- Upright pins on a spinning acetal chuck keep a square quartz mask plate from sliding off. Six of them hold the plate and two stand clear of it, so eight per machine, 1,200 a year.
- The plate is 152 mm square and weighs 0.35 kg, which makes it about 7 mm thick. It lies on the chuck's face and is put in from above by hand.
- Across the nest, the pins' axes are 155.7 mm apart; the free square between the pins must be 152.6 mm.
- Each pin goes into a blind hole in the chuck: 3.0 mm across, 10 deep, with a countersink 0.4 deep at its mouth. The hole is 95 mm from the spin axis.
- At 6,000 rpm an off-centre plate pushes outward with 58 N, at worst all on one pin.
- Wet with 2.38% TMAH developer and water. Nothing may work loose or scratch the plate.

The nest fixes the diameter: 155.7 - 152.6 = 3.1 mm. That is also 0.1 mm more than the hole, so the same ground rod makes the press fit. Two grooves 0.2 mm deep near the lower end let the acetal creep in behind their edges and hold the pin down.

The pin stands 14 mm proud, about 7 mm above the plate. Its tip is rounded to 1.2 mm, which leads the plate into a nest with only 0.6 mm of play.

At speed the free part, 0.82 g, pulls outward too: 0.00082 × 628² × 0.095 = 31 N. With the plate's push, the bending stress where the hole begins to support the pin is (58 × 3.9 + 31 × 7.0) / 2.92 = 152 MPa at most. The steel carries that easily. It is hardened to 42 HRC because quartz edges rub on it, then tumbled and passivated.

The part in CadQuery (millimetres):

```python
"""Chuck pin."""

import cadquery as cq

LEAD_IN = 0.7
RIB_GRIP, RIB_DEPTH, RIB_W, RIB_GAP = 0.1, 0.2, 1.2, 1.1  # barbs on what is pressed into a reamed hole in plastic
PIN_SEAT = 3
PIN_PROUD = 14
PIN_TIP_R = 1.2  # the round tip leads the plate in
PIN_BURIED, PIN_RIBS = 10, 2


def groove(piece, d, start, end):
    """Turns the piece down to d between two heights."""
    ring = cq.Workplane("XY", origin=(0, 0, start)).circle(d).circle(d / 2).extrude(end - start)
    return piece.cut(ring)


def rib_grooves(seat, count=1):
    return [(seat + RIB_GRIP - 2 * RIB_DEPTH, RIB_W + k * (RIB_W + RIB_GAP), (k + 1) * (RIB_W + RIB_GAP)) for k in range(count)]


def barbed_end(seat, length, count=1):
    """Its lower end lies on z = 0, 10 below the chuck's face. The plastic round it creeps in behind the barbs."""
    crest = seat + RIB_GRIP
    piece = (
        cq.Workplane("XZ")
        .polyline([(0, 0), (crest / 2 - RIB_DEPTH, 0), (crest / 2, LEAD_IN), (crest / 2, length), (0, length)])
        .close()
        .revolve(360, (0, 0, 0), (0, 1, 0))
    )
    for each in rib_grooves(seat, count):
        piece = groove(piece, *each)
    return piece


pin = barbed_end(PIN_SEAT, PIN_BURIED + PIN_PROUD, PIN_RIBS)
pin = pin.faces(">Z").edges().fillet(PIN_TIP_R)

result = pin
```
